Carries cutter, rotor and fan of a router spindle at 18,000 rpm. Stations in mm, back from the front end.
- Tool: ER20 socket to ISO 15488; M25 × 1.5 collet nut reaching back to 12.7 at most; a 21 mm spanner holds the shaft against 80 N·m.
- Front bearings: two, 25 bore, with a spacer, at 54 to 84, picked to sit 0 to 0.003 tight. A locknut at 29 to 54 clamps them: M25 × 1.5 in its front 14, then a 25.02 pilot bore.
- Seal bore in the front seat: 30.4, at 85 to 87.
- Rotor core: 20 bore, 107 to 207, shrunk on.
- Rear bearing: 15 bore, 246 to 255; M15 × 1 locknut behind it, to 263.5.
- Fan hub: 12 bore, flats 10 apart, 10.2 long, M5 end screw.
- Load: 250 N sideways, 11 ahead of the front end; 1.3 N·m.
- 3,000 a year.

Everything on this shaft slides on from one end or the other, so it is thickest in the middle: a 30 mm collar that stops the front bearings and closes the seal bore to 0.2 mm a side. From there it steps down both ways. It is turned from quenched and tempered 42CrMo4, nitrided for the taper and spanner flats, then ground.

The flats are 9 mm long and lie in the gap between collet nut and locknut. Reliefs at the threads and ground seats let tool and wheel run out.

The rotor seat is 20.04 mm, so the core shrinks on 0.04 mm tight. The relief before it, 19.44 mm, is the weakest place under side load. The rear bearing carries about 110 N, and 143.5 mm away that bends the relief with 15.8 N·m, or 22 MPa, which is low for this steel.

At the rear, two flats drive the fan. The shaft ends 0.2 mm inside the hub, so the end screw clamps the hub itself.

CAD program (FreeCAD, mm):

```python
"""Shaft, built with z = 0 at its front end and Z rearward.

Names that end in _X, SHAFT_END and the ends of the turned steps are stations from the housing's front face, 77 behind the shaft's front end.
"""

from math import radians, tan
import FreeCAD as App
import Part
from FreeCAD import Vector

CORE_X, CORE_L = 30, 100
FRONT_BEARING, REAR_BEARING = (25, 47, 12, 32, 40), (15, 32, 9, 20.4, 21)  # 7005C and 6002
BEARING_X, SPACER_L, REAR_BEARING_X = -23, 6, 169
SHOULDER_X = BEARING_X + 2 * FRONT_BEARING[2] + SPACER_L
COLLAR_D = 30
SHAFT_X = -77
SHAFT_END = 196.5
ER_MOUTH = 20
ER_ANGLE = 8
ER_THREAD = 25
REAR_THREAD = 15
SOCKET_D, SOCKET_DEPTH = 14, 42
TAPER_L = (ER_MOUTH - SOCKET_D) / 2 / tan(radians(ER_ANGLE))
FLATS, FLATS_X = 21, (-60.5, -51.5)
JOURNAL, REAR_JOURNAL = FRONT_BEARING[0] + 0.002, REAR_BEARING[0] + 0.005  # k5 behind; js4 in front, where the pair is picked to sit 0 to 0.003 tight and so keeps its light preload
ROTOR_BORE, HUB_BORE, HUB_FLATS = 20, 12, 10
FAN_SEAT, FAN_FLATS = HUB_BORE - 0.03, HUB_FLATS - 0.06
ROTOR_SEAT = ROTOR_BORE + 0.04
REAR_LOCK_X, FAN_X = REAR_BEARING_X + REAR_BEARING[2], 186.5
SHAFT_FRONT = [(ER_THREAD, -63, 1, 1.3), (22.4, -61.5), (23, -47.5, 0.3, 0), (ER_THREAD, -33, 1, 1), (23, -30),
               (JOURNAL, SHOULDER_X - 2, 1, 0.3), (JOURNAL - 0.6, SHOULDER_X), (COLLAR_D, 20, 0.3, 0.5)]
SHAFT_REAR = [(23, CORE_X, 0, 0.3), (ROTOR_SEAT - 0.6, CORE_X + 2), (ROTOR_SEAT, CORE_X + CORE_L + 1, 0.3, 0.5), (19, REAR_BEARING_X, 0, 0.3),
              (REAR_JOURNAL - 0.4, REAR_BEARING_X + 1), (REAR_JOURNAL, REAR_LOCK_X - 0.2, 0.2, 0.3), (13.5, REAR_LOCK_X + 2),
              (REAR_THREAD, FAN_X - 0.5, 0.75, 0.75), (FAN_SEAT, SHAFT_END, 0, 0.5)]
END_TAP, END_CENTRE = (0.8, 13, 16.5), 6.5  # M5 in a centre hole


def steps(start, rows, bore=False):
    """The (diameter, z) corners of turned steps; z = 0 at station start."""
    corners, z, way = [], 0, 2 if bore else -2
    for k, (d, end, *chamfers) in enumerate(rows):
        first, last = chamfers or (0, 0)
        near = [row[0] for row in rows[max(k - 1, 0):k + 2]]
        foot = [next((n for n in near if c and abs(d + way * c - n) < 0.1), d + way * c) for c in (first, last)]  # a chamfer runs out on its neighbour
        for corner in [(foot[0], z), (d, z + first), (d, end - start - last), (foot[1], end - start)]:
            if corner not in corners:
                corners.append(corner)
        z = end - start
    return corners


def half_section(outside, inside=None):
    """The face between two lists of (diameter, z), to revolve about Z."""
    inside = inside or [(0, z) for d, z in (outside[0], outside[-1]) if d]
    points = [Vector(d / 2, 0, z) for d, z in outside + inside[::-1]]
    return Part.Face(Part.makePolygon(points + points[:1]))


def turned(section):
    """The half section revolved about Z."""
    return section.revolve(Vector(0, 0, 0), Vector(0, 0, 1), 360)


def tapped(d, pitch, thread, drilled):
    """A blind tapped or reamed hole, from z = 0 down."""
    core = d - pitch
    return turned(half_section([(0, -drilled - 0.18 * core), (core, -drilled), (core, -thread), (d, -thread), (d, 0)]))


length = SHAFT_END - SHAFT_X
socket = [(ER_MOUTH, 0), (SOCKET_D, TAPER_L), (SOCKET_D, SOCKET_DEPTH), (0, SOCKET_DEPTH + 0.18 * SOCKET_D)]
shaft = turned(half_section(steps(SHAFT_X, SHAFT_FRONT + SHAFT_REAR)))
shaft = shaft.cut(turned(half_section(socket)))
for across, (start, end) in (FLATS, FLATS_X), (FAN_FLATS, (FAN_X - 0.5, SHAFT_END)):
    for side in (-1, 1):
        corner = Vector(-10, side * (across / 2 + 2) - 2, start - SHAFT_X)
        shaft = shaft.cut(Part.makeBox(20, 4, end - start, corner))
shaft = shaft.cut(tapped(5, *END_TAP).translated(Vector(0, 0, length)))
centre = Part.makeCone(END_CENTRE / 2, 0, END_CENTRE / 2 / tan(radians(30)), Vector(0, 0, length), Vector(0, 0, -1))
shaft = shaft.cut(centre)

result = shaft.removeSplitter()
Part.show(result)
```
